A bench heater of about 0.64 kg needs a floor that closes its housing from below and lets cooling air in; 10,000 are wanted a year. With z from the bench and x, y from the bath's centre, the housing's 2.2 mm wall ends at z 8. Its outline is 115 mm wide, from a bowed front at y -110 to y 42.5, with a 70 mm wide pad behind that reaches y 54. At z 8 the bow has a radius of 200 mm and the outer corners 9 mm in front, 11 mm at the rear and 4.5 mm on the pad; from there up, the walls lean in by 2°. Four 6 mm bosses take 2.9 x 9.5 tapping screws with 5.5 mm heads; they end at (±49, -94, 17) and (±26.5, 46, 32). Under the bath, insulation and terminals hang down to z 22; the control board reaches z 20 at the front, and in the pad the jack's nut and the power switch reach z 12, between x -19 and x 20. A finger on the front key pushes with 3 N along a line that meets the bench at (35, -68), and the heater must not rock.

The part is a shallow tray, moulded in ABS V0: it stays cool, so it needs flame resistance but no heat-proof plastic.

The floor is 2 mm thick and its underside is 4 mm above the bench, so air can reach 22 slots of 22 x 2.5 mm. A lip rises 2.5 mm inside the housing's wall with 0.2 mm of play and locates the two. Behind the tray the lip becomes a shelf that closes the rear pad.

The bosses end well above the floor, so hollow wells climb to them. Each has a 2 mm seat under the screw head, which leaves 7.5 mm of screw in the boss. The wells taper, and all slots and holes lie along the pull.

Nine posts carry rubber feet. The line between those at (28, -96) and (47, -38) passes x 37 at y -68, just outside a push on the key's middle; the heater's weight resists one on its end.

CAD program (FreeCAD, mm):

```python
"""Base."""

import math

import FreeCAD as App
import Part
from FreeCAD import Vector

PLAY = 0.2
SKIRT = (115, -110, 42.5, 200, 9, 11)
WALL = 2.2
TAPER = 2
SKIRT_Z = 8
PAD_W = 70
PAD_Y = 54
CLEAR_D = 3.4
BASE_SCREWS = [(s * x, y, z) for x, y, z in ((49, -94, 17), (26.5, 46, 32)) for s in (-1, 1)]  # foot of each boss
BASE_Z, FLOOR_T, LIP_H, FOOT_D, FOOT_H, SEAT_T = 4, 2, 2.5, 8, 3, 2
FEET = [(x, y) for x in (-47, 47) for y in (26, -6, -38)] + [(-28, -96), (0, -99), (28, -96)]
SLOPE = math.tan(math.radians(TAPER))


def edges_at(shape, z):
    return [e for e in shape.Edges if abs(e.BoundBox.ZMin - z) < 0.01 and abs(e.BoundBox.ZMax - z) < 0.01]


def outline(arcs, z):
    """Closed wire at height z through arcs (x, y, radius, from, to), joined by straight lines."""
    points = []
    for x, y, r, a, b in arcs:
        angles = [math.radians(t) for t in (a, (a + b) / 2, b)]
        points.append([Vector(x + r * math.cos(t), y + r * math.sin(t), z) for t in angles])
    edges = []
    for i, (start, middle, end) in enumerate(points):
        edges.append(Part.Arc(start, middle, end).toShape())
        following = points[(i + 1) % len(points)][0]
        if end.distanceToPoint(following) > 1e-6:
            edges.append(Part.LineSegment(end, following).toShape())
    return Part.Wire(edges)


def bowed(width, front, rear, bow, front_r, rear_r, inset, z, pad=()):
    front_x = width / 2 - front_r
    front_y = front + bow - math.sqrt((bow - front_r) ** 2 - front_x ** 2)
    rear_x, rear_y = width / 2 - rear_r, rear - rear_r
    half = math.degrees(math.asin(front_x / (bow - front_r)))
    arcs = [
        (-front_x, front_y, front_r - inset, 180, 270 - half),
        (0, front + bow, bow - inset, 270 - half, 270 + half),
        (front_x, front_y, front_r - inset, 270 + half, 360),
        (rear_x, rear_y, rear_r - inset, 0, 90),
        *pad,
        (-rear_x, rear_y, rear_r - inset, 90, 180),
    ]
    return outline(arcs, z)


def lip_outline(shrink, z):
    gap = WALL + PLAY
    corner_r = 2.1
    root_r = 0.005  # the inner corners start practically sharp and open with the taper
    x, y = PAD_W / 2 - gap - corner_r, PAD_Y - gap - corner_r
    root_x, root_y = PAD_W / 2 - gap + root_r, SKIRT[2] - gap + root_r
    pad = [
        (root_x, root_y, root_r + shrink, 270, 180),
        (x, y, corner_r - shrink, 0, 90),
        (-x, y, corner_r - shrink, 90, 180),
        (-root_x, root_y, root_r + shrink, 0, -90),
    ]
    return bowed(*SKIRT, gap + shrink, z, pad)


base = Part.makeLoft([
    bowed(*SKIRT, 0.4 + (SKIRT_Z - BASE_Z) * SLOPE, BASE_Z),
    bowed(*SKIRT, 0.4, SKIRT_Z),
], True, True)
base = base.makeFillet(2.5, edges_at(base, BASE_Z))

# lip inside the housing
lip = Part.makeLoft([lip_outline(0, SKIRT_Z), lip_outline(LIP_H * SLOPE, SKIRT_Z + LIP_H)], True, True)
base = base.fuse(lip).removeSplitter()

depth = SKIRT_Z + LIP_H - BASE_Z - FLOOR_T
pocket = Part.makeLoft([
    bowed(*SKIRT, WALL + 1.5 + depth * SLOPE, BASE_Z + FLOOR_T),
    bowed(*SKIRT, WALL + 1.5, SKIRT_Z + LIP_H),
], True, True)
base = base.cut(pocket).removeSplitter()
base = base.makeFillet(1, edges_at(base, BASE_Z + FLOOR_T))

feet = [
    Part.makeCone(FOOT_D / 2 + 0.3, FOOT_D / 2 + 0.6, BASE_Z - FOOT_H, Vector(x, y, FOOT_H))
    for x, y in FEET
]
base = base.multiFuse(feet).removeSplitter()

for x, y, z in BASE_SCREWS:  # screw wells
    foot = BASE_Z + FLOOR_T if y < 0 else SKIRT_Z
    base = base.fuse(Part.makeCone(5, 4.6, z - foot, Vector(x, y, foot))).removeSplitter()
    base = base.cut(Part.makeCylinder(CLEAR_D / 2, SEAT_T, Vector(x, y, z - SEAT_T)))
    base = base.cut(Part.makeCone(3.5, 3.1, z - BASE_Z - SEAT_T, Vector(x, y, BASE_Z)))

# air inlets
inlets = []
for y in (-68, -20):
    for i in range(11):
        x = (i - 5) * 6
        reach = (22 - 2.5) / 2
        slot = outline([(x, y + reach, 2.5 / 2, 0, 180), (x, y - reach, 2.5 / 2, 180, 360)], BASE_Z)
        inlets.append(Part.Face(slot).extrude(Vector(0, 0, FLOOR_T)))
base = base.cut(inlets)

result = base.removeSplitter()
Part.show(result)
```
